Each digit of a prosthetic hand needs a grip pad on its first segment; that makes 100 a year.

Datum: the knuckle axis, x toward the tip, z toward the palm side. The segment's seat is 14.6 mm wide with its top at z 5, its edges rounded to 1.6 mm. Free length is x 7 to 34. Beyond the pad the segment is 16 mm wide and its palm face is at z 5.4, so the seat is the floor of a recess. The recess is cut to the pad's outline, and its ends lean in toward the palm face.

Two nylon bosses, 4 mm round and 12.6 mm long, lie across the seat at x 12.6 and 29.5, z 3.8. They hold steel pins that must not wander out. A third pin, 2.5 x 14 mm, crosses at x 24.4, z -0.6, and also has open ends.

A tendon runs along the middle in a 2.2 mm groove. When a joint bends, it rises at either end of the pad.

The next finger leaves about 11 mm on each side of the middle plane. Grip loads are a few newtons, on wet or greasy objects.

A saddle of rubber does two jobs here: it grips, and it closes the pins' holes. I press it in chloroprene over a core with the section of the seat, so that it can be glued without fitting. The recess is longer low down than at the palm face, so the cheeks are spread by 0.7 mm on each side to pass its walls, and then spring in.

The pad is 17 mm wide, 1.2 mm thick at the sides, 1.05 mm at the waist, and about 1.5 mm over the seat's top. Its cheeks reach down to z -2.3 near the third pin, whose lower edge is at z -1.85, so all the pin ends are covered.

The bosses stand 0.8 mm above the seat. The underside has hollows for them, which leaves about 0.7 mm of rubber there and also locates the pad lengthwise.

At both ends a 2.2 mm wide notch in the underside gives the tendon room to rise when a joint bends. The grip face is slightly waisted, and its rim is rounded to 0.4 mm.

CAD program (build123d, mm):

```python
"""First pad."""

from functools import cache
from build123d import *

HALF = 8
FLOOR = 3.6
SOFT = 0.4
GROOVE = 2.2
PIN_BOSS, PIN_BOSS_HALF, PIN_HIGH = 4, 6.3, 3.8       # their bosses stand up into the pads
FIRST_PINS = [(12.6, PIN_HIGH), (29.5, PIN_HIGH)]
SEAT_HALF, SEAT_TOP = 7.3, 5            # recess under a pad
PAD_HALF, PAD_TOP = 8.5, 6.7
FIRST_PAD = [(7, 0.2), (11, PAD_TOP + 0.3), (31, PAD_TOP + 0.3), (33.6, 1), (32.6, -1.2), (25, -2.3), (15, -1.8)]


def outline(points, radius=0, eyes=(), plane=Plane.XZ):
    """A polygon with rounded corners, and round eyes (x, y, radius) added to it."""
    with BuildSketch(plane) as sketch:
        with BuildLine():
            FilletPolyline(*points, radius=radius, close=True) if radius else Polyline(*points, close=True)
        make_face()
        for x, y, r in eyes:
            with Locations((x, y)):
                Circle(r)
    return sketch.sketch


def rounded_section(x, half, low, high, radius):
    with BuildSketch(Plane.YZ.offset(x)) as sketch:
        with Locations((0, (low + high) / 2)):
            RectangleRounded(2 * half, high - low, radius)
    return sketch.sketch


def block(x0, x1, y0, y1, z0, z1):
    return Solid.make_box(x1 - x0, y1 - y0, z1 - z0, Plane((x0, y0, z0)))


def rod(x, z, d, y0, y1):
    """A cylinder across the digit."""
    return Solid.make_cylinder(d / 2, y1 - y0, Plane((x, y0, z), z_dir=(0, 1, 0)))


@cache
def pad_seat():
    """What stays of a segment under its pad."""
    with BuildPart() as seat:
        extrude(rounded_section(-5, SEAT_HALF, -14, SEAT_TOP, 1.6), amount=55)
    return seat.part


def pin_boss(x, z):
    return rod(x, z, PIN_BOSS, -PIN_BOSS_HALF, PIN_BOSS_HALF)


@cache
def first_pad_seat():
    """The seat with the pins' bosses, and a notch at each end of the pad, through which the tendon rises when a joint is bent."""
    (rear, z), (front, z) = FIRST_PINS
    notches = [block(x0, x1, -GROOVE / 2, GROOVE / 2, FLOOR, z + PIN_BOSS / 2 - 0.1) for x0, x1 in ((-5, rear), (front, 50))]
    return pad_seat() + [pin_boss(*place) for place in FIRST_PINS] + notches


def pad_blank(points):
    """A pad before its seat is taken out: a little waisted along the digit, and rounded all along its rim."""
    x0, x1 = min(x for x, z in points), max(x for x, z in points)
    with BuildPart() as blank:
        loft([rounded_section(x, PAD_HALF - waist / 2, -8, PAD_TOP - waist, 2.6) for x, waist in ((x0 - 1, -0.1), ((x0 + x1) / 2, 0.3), (x1 + 1, -0.1))])
        extrude(outline(points, 0.8), amount=HALF + 2, both=True, mode=Mode.INTERSECT)
        grip_face = Shell(blank.faces().filter_by(GeomType.BSPLINE))
        rim = [edge for edge in grip_face.edges() if sum(edge in face.edges() for face in grip_face.faces()) == 1]
        fillet(rim, SOFT)
    return blank.part


with BuildPart() as pad:
    add(pad_blank(FIRST_PAD))
    add(first_pad_seat(), mode=Mode.SUBTRACT)

result = pad.part
```
